- Takes the first touch when a corner of a robot meets a wall or rack.
- Measure from the point where the body's two straight sides would cross; the real corner has a radius of 55 mm. All four corners of the robot are alike, and each is symmetrical about its diagonal.
- It hangs under a 5 mm roof plate whose top is 300 mm above the ground and whose edge is almost flush with the body: 0.3 mm inside its sides, with a 0.4 mm chamfer. The plate has M4 threads at 148 and 14, 26 and 26, and 14 and 148 mm from the two sides.
- It runs 173 mm along each side and must stand out past the body.
- The body's 3 mm covers end below it, at height 278, with free upper edges. Near the corner, up to 70 mm along each side, they must not be pushed in by more than about 1 mm; a sensor sits behind.
- Knocks of 1 kN at walking pace.
- 6,000 a year.

Because each corner mirrors about its diagonal, one shape fits all four, and 6,000 pieces a year share one mould. PC-ABS takes knocks without cracking, and a damaged piece comes off the plate with three screws.

The bumper stands 7 mm outside the body, between heights 279 and 300. A 3 mm flange reaches under the roof plate for the screws, with 5 mm holes. Above it a lip rises beside the plate's edge with under 1 mm of play. It is meant to press on the plate in a hard knock, so that the screws do not carry all of it. As drawn it comes too late: the gap is at least 0.65 mm, and the M4 screws have only 0.5 mm of play in their holes. If one screw takes the whole 1 kN, it presses on the flange with 1000 / (4 x 3) = 83 N/mm², and PC-ABS yields at about 50. Before the mould is made, the lip's inner face must move 0.4 mm inward, which leaves a gap of 0.25 mm, and the fillet at its root must shrink from 0.75 to 0.4 mm, so that the plate's chamfer clears it; then the lip lands first. The lip is about 6 mm thick there, and 0.4 mm more after the change, which risks a sink mark on the outside.

Behind the covers' free edges hangs a 2 mm rib, down to height 273 and 70 mm along each side. It lies 1 mm behind the plastic and stops it there.

Below the flange the piece is hollow and open downward. Its walls taper, so it leaves the mould in one straight pull.

The part in build123d (millimetres):

```python
"""Bumper, drawn in place at the robot's front left corner.

The origin is on the ground under the robot's middle; X is forward, Y left, Z up.
The point where the body's two sides would cross is at x = 397, y = 288.
"""

from functools import cache
from math import radians, tan
from build123d import *

HALF_L, HALF_W, CORNER_R = 397, 288, 55
BASE_H = 300
POD = 173  # the bumper ends this far from the corner, along each side
POD_X, POD_Y = HALF_L - POD, HALF_W - POD
GAP = 0.5
WALL = 3
DRAFT = tan(radians(1.5))
SHUT_ANGLE = 3  # lean of the faces on which a mould's cavity shuts on its core
INSIDE_R = WALL / 2
ROOT_R = WALL / 4
BUMPER_OUT, BUMPER_Z, BUMPER_R, BUMPER_FLANGE = 7, 279, 5, 24
BACKSTOP_GAP, BACKSTOP_T, BACKSTOP_Z, BACKSTOP_U = 1, 2, 273, 70  # a rib stops the covers' free edges short of the sensor
BUMPER_SCREWS = [(POD_X + 25, HALF_W - 14), (HALF_L - 26, HALF_W - 26), (HALF_L - 14, POD_Y + 25)]
PLATE_T = 5
PLATE_Z = BASE_H - PLATE_T
CUT = Mode.SUBTRACT


def span(x0, x1, y0, y1, r=0):
    """A rectangle between two x and two y."""
    with BuildSketch() as sketch:
        with Locations(((x0 + x1) / 2, (y0 + y1) / 2)):
            RectangleRounded(abs(x1 - x0), abs(y1 - y0), r) if r else Rectangle(abs(x1 - x0), abs(y1 - y0))
    return sketch.sketch


def circles(d, points):
    with BuildSketch() as sketch:
        with Locations(*points):
            Circle(d / 2)
    return sketch.sketch


def rod(d, z0, z1, points=((0, 0),), plane=Plane.XY):
    """Cylinders that stand on a plane, from z0 to z1."""
    return prism(circles(d, points), z0, z1, plane)


def prism(sketch, z0, z1, plane=Plane.XY, taper=0):
    with BuildPart() as body:
        with BuildSketch(plane.offset(z0)):
            add(sketch)
        extrude(amount=z1 - z0, taper=taper)
    return body.part


def faceted(inset, *facets):
    """A convex body behind its facets (a point and the outward normal of each), all moved in by inset."""
    with BuildPart() as body:
        Box(1000, 1000, 1000)
        for point, normal in facets:
            split(bisect_by=Plane(point, z_dir=normal).offset(-inset), keep=Keep.BOTTOM)
    return body.part


def creases(body, least=50, hollow=False):
    """The outside corners of a body, or its hollow ones, at which the faces turn by more than so many degrees."""
    normals = {}
    for face in body.faces():
        for edge in face.edges():
            normals.setdefault(edge, []).append(face.normal_at(edge @ 0.5))
    return ShapeList(edge for edge, (a, *b) in normals.items() if b and a.get_angle(*b) > least and body.is_inside(edge @ 0.5 + (a - b[0]) * 0.02) == hollow)


def plan(inset=0):
    """The base's outline."""
    return span(inset - HALF_L, HALF_L - inset, inset - HALF_W, HALF_W - inset, CORNER_R - inset)


SHUT = tan(radians(SHUT_ANGLE))


@cache
def bumper_form(inset=0):
    """The front left bumper as a solid, or with inset the room under it."""
    with BuildPart() as form:
        add(prism(plan(inset - BUMPER_OUT), BUMPER_Z - inset, BASE_H - inset, taper=1.5))
        fillet(form.edges().group_by(Axis.Z)[-1], BUMPER_R - inset)
        add(prism(plan(-GAP - inset), BASE_H + 1, PLATE_Z - inset, taper=1.5), mode=CUT)
        if not inset:
            fillet(creases(form.part, hollow=True), ROOT_R)  # inside the top plate's chamfer
        add(faceted(inset, ((POD_X, HALF_W + 1.5, BUMPER_Z), (-1, 1, 2 * DRAFT)), ((HALF_L + 1.5, POD_Y, BUMPER_Z), (1, -1, 2 * DRAFT)),
                    ((POD_X, 0, BUMPER_Z), (-1, 0, SHUT)), ((0, POD_Y, BUMPER_Z), (0, -1, SHUT))), mode=Mode.INTERSECT)
    return form.part


def backstop():
    root, back = PLATE_Z - WALL, WALL + BACKSTOP_GAP
    with BuildPart() as lip:
        add(prism(plan(back), root, BACKSTOP_Z, taper=0.6))
        add(prism(plan(back + BACKSTOP_T), BACKSTOP_Z, root, taper=0.6), mode=CUT)
        add(faceted(0, ((HALF_L - BACKSTOP_U, 0, root), (-1, 0, -DRAFT)), ((0, HALF_W - BACKSTOP_U, root), (0, -1, -DRAFT))), mode=Mode.INTERSECT)
    return lip.part


with BuildPart() as hollow:
    add(bumper_form(WALL) & prism(plan(-BUMPER_OUT), BUMPER_Z - 1, PLATE_Z - WALL))
    fillet(creases(hollow.part, 30).filter_by(lambda e: e.center().Z > BUMPER_Z), INSIDE_R)
with BuildPart() as bumper:
    add(bumper_form())
    add(hollow.part, mode=CUT)
    add(prism(plan(BUMPER_FLANGE), BUMPER_Z - 1, BASE_H, taper=1.5), mode=CUT)
    add(backstop())
    fillet(creases(bumper.part, hollow=True), ROOT_R)
    add(rod(5, BUMPER_Z, BASE_H, BUMPER_SCREWS), mode=CUT)

result = bumper.part
```
